This block carries two levers that turn a piston's stroke into finger motion, and it joins the cylinder to the finger rail. The datum is the piston axis and the block's lower face.

Above: cylinder body, 44 × 26 mm outside (44 along x), with a 21.97 mm bore to centre on, M3 threads at (±18.3, ±9.2) and a hole for a 2.5 mm dowel at (19, 5). The 9.97 mm rod comes down to z = 0.4.

Below: the rail, 62.5 × 21.2 mm, with M3 threads at x = ±26 and holes for 2.5 mm dowels at (22.5, -5) and (-22.5, 5).

The levers are 5 mm thick and swing 15° each way on 4 mm pins, 20 mm long, lying along y at x = ±13.5, z = 7. Their hubs have 4 mm radius and their lower arms reach down through the rail. One pin can see 375 N.

A cover leaves 65 × 28 mm. 1,500 hands a year.

Parallel pins matter most here, because a skewed lever would bind in its slot. I mill the block from 6061 flat bar and ream both pin holes right through in one set-up. The holes are 3.97 mm, a press fit. In the 26 mm thickness the 20 mm pins sit 3 mm under each face.

One slot, 5.2 mm wide and 42 mm long, holds both levers with 0.1 mm on either side. Each pin keeps 14.8 mm in metal, so 375 N gives 375/(14.8 × 4) = 6.3 MPa, which aluminium takes easily.

A 21.94 mm pilot, 2 mm high, centres the block in the cylinder. Pilot, dowel hole and slot share one set-up. The rail screws lie outside the cylinder, so ears reach out to ±30.7 mm. Their heads sink 5.4 mm from above and leave 8.1 mm of the 13.5 mm height beneath them.

The model, in build123d:

```python
"""Lever body."""

from dataclasses import dataclass
from math import radians, tan
from build123d import *

SIDES = (1, -1)
UP = (0, 0, 1)
DOWN = (0, 0, -1)
RIGHT = (1, 0, 0)
BACK = (0, 1, 0)
ON_PLANE = (Align.CENTER, Align.CENTER, Align.MIN)
DRILL_POINT = 140
EDGE = 0.3
LEAD_IN = 0.5
LEVER_BODY_H = 13.5
SMALL_DOWEL_D, SMALL_DOWEL_L, SMALL_DOWEL_PROUD = 2.5, 6, 2.5
CLOSE_PLAY = 0.03
PRESS = 0.03
LIGHT_PRESS = 0.02
BODY_W, BODY_T, BODY_CHAMFER = 44, 26, 1.5
PANEL_W, PANEL_DEPTH, PANEL_R = 15, 0.3, 2.2
SEAT_D = 22
HARD_COAT = 0.03  # by which hard anodising closes the cylinder body's bore and holes
INSERT_D = SEAT_D - HARD_COAT - CLOSE_PLAY
JOINT_PILOT_D, JOINT_PILOT_H, JOINT_DOWEL = INSERT_D, 2, (19, 5)  # they centre and clock the lever body on the cylinder
JOINT_SCREWS, JOINT_SEAT = [(18.3 * i, 9.2 * j) for i in SIDES for j in SIDES], 4
EAR_X, EAR_ROOT, EAR_TIP, EAR_R = 30.7, 8.7, 5.5, 1
RAIL_SCREW_X, RAIL_SCREW_SEAT = 26, 5.4
SLOT_L, SLOT_W, SLOT_R, ROD_WAY_D = 42, 5.2, 2.2, 11
RAIL_DOWELS = [(22.5, -5), (-22.5, 5)]
ARM = 13.5
SHAFT_D = 4
SHAFT_Z = 7


@dataclass
class Drilling:
    """A hole from its mouth inward. cbore, ream and thread are (diameter, depth); mouth is the chamfer on the fit or thread; flat has no drill point."""
    at: tuple
    along: tuple
    d: float
    depth: float
    through: bool = False
    cbore: tuple = None
    ream: tuple = None
    thread: tuple = None
    mouth: float = 0
    flat: bool = False

    def outline(self):
        points, top = [(0, -1)], 0
        if self.cbore:
            top = self.cbore[1]
            points += [(self.cbore[0] / 2, -1), (self.cbore[0] / 2, top)]
        wide, length = self.ream or self.thread or (self.d, self.depth)
        if not self.cbore:
            points.append((wide / 2 + self.mouth, -1))
        points += [(wide / 2 + self.mouth, top), (wide / 2, top + self.mouth), (wide / 2, length)]
        if length < self.depth:
            points += [(self.d / 2, length), (self.d / 2, self.depth)]
        points.append((0, self.depth + (0 if self.through or self.flat else point_of(self.d))))
        return list(dict.fromkeys(points))


def point_of(d):
    return d / 2 / tan(radians(DRILL_POINT / 2))


def reamed(at, along, d, length, through=False):
    return Drilling(at, along, round(d - 0.21, 1), length + (0 if through else 0.8), through, ream=(round(d, 2), length), mouth=EDGE)


LEVER_BODY_HOLES = {
    "joint screws": [Drilling((x, y, 0), UP, 3.4, LEVER_BODY_H, True, cbore=(5.8, JOINT_SEAT)) for x, y in JOINT_SCREWS],
    "rail screws": [Drilling((s * RAIL_SCREW_X, 0, LEVER_BODY_H), DOWN, 3.4, LEVER_BODY_H, True, cbore=(7.8, RAIL_SCREW_SEAT)) for s in SIDES],
    "rod way": [Drilling((0, 0, LEVER_BODY_H + JOINT_PILOT_H), DOWN, ROD_WAY_D, LEVER_BODY_H + JOINT_PILOT_H, True, mouth=LEAD_IN)],
    "dowels": [reamed((x, y, z), way, SMALL_DOWEL_D - LIGHT_PRESS, SMALL_DOWEL_L - SMALL_DOWEL_PROUD)
               for places, z, way in ((RAIL_DOWELS, 0, UP), ([JOINT_DOWEL], LEVER_BODY_H, DOWN)) for x, y in places],
    "shafts": [reamed((s * ARM, -BODY_T / 2, SHAFT_Z), BACK, SHAFT_D - PRESS, BODY_T, True) for s in SIDES],
}


def drill(holes):
    """Cuts a table of holes from the part that is being built."""
    for group in holes.values():
        for hole in group:
            along = Vector(hole.along)
            across = Vector(BACK if along.X else RIGHT)
            plane = Plane(hole.at, x_dir=across, z_dir=across.cross(along))
            revolve(profile(hole.outline(), plane), Axis(hole.at, along), mode=Mode.SUBTRACT)


def profile(corners, plane=Plane.XY):
    """A closed sketch through corners (x, y) or (x, y, radius)."""
    with BuildSketch(plane) as sketch:
        with BuildLine():
            Polyline([c[:2] for c in corners], close=True)
        make_face()
        for c in corners:
            if len(c) > 2:
                fillet(sketch.vertices().sort_by_distance((c[0], c[1], 0))[0], c[2])
    return sketch.sketch


def both_sides(corners):
    """The right half of an outline, followed by its mirror image."""
    return corners + [(-c[0], *c[1:]) for c in reversed(corners)]


def all_round(corners):
    """A quarter of an outline, from the x axis toward the y axis, mirrored twice."""
    return both_sides([(c[0], -c[1], *c[2:]) for c in reversed(corners)] + corners)


def body_section(quarter):
    """An outline of the gripper's body, with the shallow panel on each broad face."""
    with BuildSketch() as sketch:
        add(profile(all_round([*quarter, (BODY_W / 2, BODY_T / 2 - BODY_CHAMFER), (BODY_W / 2 - BODY_CHAMFER, BODY_T / 2)])))
        with Locations([(0, s * (BODY_T / 2 - PANEL_DEPTH + PANEL_R)) for s in SIDES]):
            SlotOverall(PANEL_W, 2 * PANEL_R, mode=Mode.SUBTRACT)
    return sketch.sketch


def lever_body_section():
    return body_section([(EAR_X, EAR_TIP, EAR_R), (BODY_W / 2, EAR_ROOT, PANEL_R)])


with BuildPart() as body:
    extrude(lever_body_section(), LEVER_BODY_H, dir=UP)
    with Locations((0, 0, LEVER_BODY_H)):
        Cylinder(JOINT_PILOT_D / 2, JOINT_PILOT_H, align=ON_PLANE)
    chamfer(body.edges().sort_by(Axis.Z)[-1], EDGE)
    with BuildSketch():
        RectangleRounded(SLOT_L, SLOT_W, SLOT_R)
    extrude(amount=LEVER_BODY_H + JOINT_PILOT_H, mode=Mode.SUBTRACT)
    chamfer(body.faces().sort_by(Axis.Z)[0].inner_wires()[0].edges(), LEAD_IN)
    drill(LEVER_BODY_HOLES)

result = body.part
```
